A hand lever locks each folding arm of a farm drone by pulling on an M5 cap screw, and this is the pin on which the lever turns and through which the screw pulls. The lever is 22 mm wide, with a 12 mm reamed bore and a central slot of 9 mm for the screw's 8.5 mm head, and nothing may stick out of its sides. The screw crosses the pin at mid-length, square to its axis, pulls with 1.8 kN and must turn freely for adjustment. Opened by up to 90°, the lever should stay where it is left; the joint is hosed down daily, and 80,000 pins are needed a year.

It is a short round pin under daily washing, so I turn it from stainless 303, which cuts freely. It is 11.95 mm across, for 0.05 mm of play in the lever, and 21 mm long, which leaves 0.5 mm to the lever's side at each end. The screw's head can shift 0.25 mm sideways in the lever's slot and the pin 0.1 mm on the screw, so an end of a pin as long as the lever is wide could stick out by 0.35 mm. At 21 mm the end stays 0.15 mm inside even then.

A round surface would carry the screw's head on a line only. I mill a flat 9 mm wide, 4 mm from the axis. It is 8.9 mm across, just enough for the 8.5 mm head. The cross hole is 5.2 mm and plain, so the screw can be turned to set the pull.

A groove 2 mm wide, with a 9.5 mm floor, takes an O-ring of 1.5 mm cord. The bore squeezes the ring by 0.25 mm, and that friction holds the open lever. The groove and the bore's lead-in leave 4 mm of bearing length in that cheek. Half the pull then presses with 900 / (4 x 12) = 19 MPa, which is low for a joint moved by hand.

The model, in FreeCAD:

```python
"""Latch trunnion."""

import FreeCAD as App
import Part
from FreeCAD import Vector

LEAD_IN = 0.5
BARREL_D = 12
BARREL_PLAY = 0.05
TRUNNION_FLAT = 4
LATCH_SCREW_D = 5
LEVER_W = 22
TRUNNION_L = LEVER_W - 1  # side play can shift the pin by 0.35 in the lever
LEVER_SLOT = 9
RING_GROOVE = (9.5, 6, 2)


def ring(d, bore, z0, z1):
    outer = Part.makeCylinder(d / 2, z1 - z0, Vector(0, 0, z0))
    inner = Part.makeCylinder(bore / 2, z1 - z0, Vector(0, 0, z0))
    return outer.cut(inner)


def barrel_blank():
    groove, z, width = RING_GROOVE
    blank = Part.makeCylinder((BARREL_D - BARREL_PLAY) / 2, TRUNNION_L, Vector(0, 0, -TRUNNION_L / 2))
    bottom_edge = min(blank.Edges, key=lambda e: e.CenterOfMass.z)
    blank = blank.makeChamfer(LEAD_IN, [bottom_edge])
    return blank.cut(ring(BARREL_D, groove, z, z + width))


# seat for the screw's head
seat = Part.makeBox(BARREL_D, BARREL_D, LEVER_SLOT, Vector(TRUNNION_FLAT, -BARREL_D / 2, -LEVER_SLOT / 2))
screw_hole = Part.makeCylinder((LATCH_SCREW_D + 0.2) / 2, BARREL_D + 0.5, Vector(TRUNNION_FLAT + 0.5, 0, 0), Vector(-1, 0, 0))

trunnion = barrel_blank().cut(seat).cut(screw_hole)

result = trunnion.removeSplitter()
Part.show(result)
```
